Background: this screw turns round the plastic shroud of a cable plug and draws the plug into its socket by hand. Datum: the front face of a fixed ring behind it, positive forward.

- Shroud: 9.3 mm outside, up to 9.49 mm when damp. Its 10.7 mm rim has a cone at its back, at 50° to the rim's face, that ends at +14.8 mm. The screw pushes there, with up to 314 N, and must not bear on the rim's outer edge.
- Socket's nut: M12 x 1, 10.9 mm clear; when home, its mouth is at +9.2 mm.
- The screw needs at least 0.5 mm of axial play, so that the contacts meet before the threads.
- The shroud enters from the front during assembly, so the screw can be one closed piece.
- Worked with bare or gloved fingers; must pass a 25 mm hole.
- Damp, -10 to 70 °C.
- Quantity: 10,000 a year.

The nose must carry an M12 thread outside and clear a swollen shroud inside. A 9.5 mm bore only just clears the shroud, and leaves 0.7 mm of metal inside the 10.9 mm thread clearance, which rules out plastic. Zinc is die-cast, then nose, thread and bore are cut in one chucking and plated black nickel. The thread runs out toward the grip without a relief, because a groove would notch this thin wall, and a 0.4 mm fillet eases the nose's root.

The tip has a 50° conical mouth that centres on the rim's cone. It opens to 10.45 mm and leaves a land of 0.2 mm, which stays 0.15 mm clear of the rim's outer edge.

The screw is 14.05 mm long, which gives 0.6 mm of play. Its grip takes 6 mm of that and stays clear of the nut's mouth. A hexagon of 18 mm over flats lies behind a ribbed band, 20 mm across, and the die parts between them. A 15 mm hollow in the rear evens out the walls.

The part in FreeCAD (millimetres):

```python
"""Coupling screw. Its tip pushes the shroud's rim. The thread runs out, with no relief to notch the nose.

z runs forward from the screw's rear face, which floats 0 to 0.6 mm ahead of the brief's datum."""

from math import cos, radians, sin, tan
import FreeCAD as App
import Part
from FreeCAD import Vector

DRAFT = 0.6                                     # degrees
M12 = 12
GRIP_D, GRIP_AF = 20, 18
SCREW_RIBS, SCREW_RIB_DEPTH, SCREW_RIBS_L, SCREW_HEX_L = 54, 0.35, 3.5, 2.5
SCREW_NOSE_L, SCREW_TIP_D, SCREW_TIP_L, SCREW_FILLET = 8.05, 10.85, 1.15, 0.4
SCREW_BORE, SCREW_MOUTH = 9.5, 10.45                        # a wall of 0.7 inside the thread's minor diameter, and a land at the tip
SCREW_HOLLOW, SCREW_WEB = 15, 2.2
RIM_SEAT = 50                                               # degrees: the cone behind the rim, on which the screw's tip centres and pushes
SCREW_GRIP_L = SCREW_HEX_L + SCREW_RIBS_L
SCREW_L = SCREW_GRIP_L + SCREW_NOSE_L
SEAM = 31                                                   # degrees: within a flat and a groove, which trim the seam away

AXIS = Vector(0, 0, 1)


def turn(*corners):
    """Revolves an outline of (diameter, z) about z."""
    points = [Vector(d / 2, 0, z) for d, z in corners]
    outline = Part.Face(Part.makePolygon(points + points[:1]))
    return outline.revolve(Vector(), AXIS, 360).rotated(Vector(), AXIS, SEAM)


def slim(d, length):
    """A diameter after that length of draft; a negative length widens it."""
    return d - 2 * tan(radians(DRAFT)) * length


def seat(mouth, d):
    """The depth of the rim's cone between two diameters."""
    return (mouth - d) / 2 * tan(radians(RIM_SEAT))


def hexagon(across, z):
    """A hexagonal wire, with a corner on x."""
    r = across / 2 / cos(radians(30))
    points = [Vector(r * cos(radians(60 * k)), r * sin(radians(60 * k)), z) for k in range(6)]
    return Part.makePolygon(points + points[:1])


def flats(across, z, length):
    """A hexagon to trim to, drafted from the parting line at z."""
    return Part.makeLoft([hexagon(slim(across, abs(length)), z + length), hexagon(across, z)], True, True)


def flute(depth, z, length):
    """One vee groove of a grip, drafted from the parting line at z."""
    root, lean = GRIP_D / 2 - depth, tan(radians(1.5 * DRAFT)) * abs(length)
    vees = [
        Part.makePolygon([Vector(r, 0, h), Vector(r + 0.8, -0.9, h), Vector(r + 0.8, 0.9, h), Vector(r, 0, h)])
        for r, h in ((root, z), (root - lean, z + length))
    ]
    return Part.makeLoft(vees, True, True)


root, web, side = SCREW_GRIP_L, SCREW_GRIP_L - SCREW_WEB, SCREW_RIBS // 6

grip = turn((0, 0), (slim(GRIP_D, SCREW_HEX_L), 0), (GRIP_D, SCREW_HEX_L), (0, SCREW_HEX_L))
grip = grip.common(flats(GRIP_AF, SCREW_HEX_L, -SCREW_HEX_L))

ribs = turn((0, SCREW_HEX_L), (GRIP_D, SCREW_HEX_L), (slim(GRIP_D, SCREW_RIBS_L), root - 0.6), (GRIP_D - 1.2, root), (0, root))
groove = flute(SCREW_RIB_DEPTH, SCREW_HEX_L, SCREW_RIBS_L)
grooves = [
    groove.rotated(Vector(), AXIS, 360 * (k + 0.5) / SCREW_RIBS)
    for k in range(SCREW_RIBS) if 0 < k % side < side - 1   # plain at the corners
]
ribs = ribs.cut(grooves)

nose = turn((0, root), (M12, root), (M12, SCREW_L - SCREW_TIP_L), (SCREW_TIP_D, SCREW_L), (0, SCREW_L))
hollow = turn((0, 0), (SCREW_HOLLOW, 0), (SCREW_HOLLOW - 0.3, web - 0.6), (SCREW_HOLLOW - 1.5, web), (SCREW_BORE, web),
              (SCREW_BORE, SCREW_L - seat(SCREW_MOUTH, SCREW_BORE)), (SCREW_MOUTH, SCREW_L), (0, SCREW_L))

screw = grip.fuse(ribs).fuse(nose)
corner = [
    e for e in screw.Edges
    if isinstance(e.Curve, Part.Circle)
    and abs(e.Curve.Radius - M12 / 2) < 1e-4
    and abs(e.Curve.Center.z - root) < 1e-4
]
result = screw.makeFillet(SCREW_FILLET, corner).cut(hollow)
Part.show(result)
```
